A small motor turns at up to 7,700 rpm, and this piece on its shaft must carry a 2 x 5 x 2.3 mm ball bearing on a circle that gives a slotted slider 2.75 mm of travel. Measured forward from the motor's face, a 6 mm boss ends at 1 mm; the 2 mm shaft ends at 4.4 mm, with a flat 0.8 mm off its axis over the last 3.2 mm; and the bearing must run between 6.5 and 9.1 mm. Room round the axis is 6 mm across up to 2.2 mm forward, 7 mm from there to 3.8 mm and 8 mm on to 6.4 mm, with a 2 mm key hole from the side at 2.7 mm. The slider pushes sideways with up to 6 N, and 2,000 pieces a year are required, removable from the shaft.

Half the travel gives the throw, 1.375 mm. I turn the part from brass C360, which is dense enough to help as a counterweight, and grind the bearing seat.

The crank pin is 2.005 mm thick for a press fit in the bearing. A 2.8 mm step, 0.3 mm high, touches only the inner ring and keeps the outer one off the disc.

The shaft enters a reamed 2.01 mm bore from behind. An M1.6 set screw in line with the key hole bears on its flat, so the part can be removed. The pin cannot overlap the shaft lengthwise, so the bearing runs ahead of the shaft's end.

The disc is 7.4 mm across and 2 mm thick, and clears its chamber by 0.3 mm. It is cut flat 2.9 mm from the axis on the pin's side. The full side opposite offsets part of the weight of pin and bearing.

The model, in CadQuery:

```python
"""Eccentric. x runs back toward the motor from the disc's front face, which lies 6.2 mm ahead of the motor's face; the crank pin is on the +z side."""

import cadquery as cq

EDGE = 0.2
STROKE = 2.75
THROW = STROKE / 2
SHAFT_D = 2
BEARING_W = 2.3
BEARING_SEAT = 2.005
CAM_D = 7.4
CAM_T = 2
CAM_HUB = 5.6
CAM_L = 5
CAM_FLAT = 2.9
CAM_STEP = 0.3
CAM_STEP_D = 2.8
CAM_SCREW_X = 3.5
CAM_BORE = SHAFT_D + 0.01
CAM_REAM = 3.4
CAM_SECTION = [(0, 0), (0, CAM_D), (CAM_T, CAM_D), (CAM_T, CAM_HUB), (CAM_L - EDGE, CAM_HUB), (CAM_L, CAM_HUB - 2 * EDGE), (CAM_L, CAM_BORE),
               (CAM_L - CAM_REAM, CAM_BORE), (CAM_L - CAM_REAM, SHAFT_D - 0.2), (CAM_L - CAM_REAM - 0.5, SHAFT_D - 0.2),
               (CAM_L - CAM_REAM - 1, 0)]

part = (
    cq.Workplane("XY")
    .polyline([(x, d / 2) for x, d in CAM_SECTION])
    .close()
    .revolve(360, (0, 0, 0), (1, 0, 0))
)
part = part.cut(cq.Workplane("XY", origin=(CAM_SCREW_X, 0, 0)).circle(0.8).extrude(-CAM_HUB))

# the full side offsets part of the crank pin and its bearing
part = part.cut(
    cq.Workplane("XY", origin=(0, 0, CAM_FLAT)).box(4 * CAM_L, 2 * CAM_D, CAM_D, centered=(True, True, False))
)
for d, length in (CAM_STEP_D, CAM_STEP), (BEARING_SEAT, CAM_STEP + BEARING_W):
    part = part.union(cq.Workplane("YZ", origin=(0, 0, THROW)).circle(d / 2).extrude(-length))

result = part
```
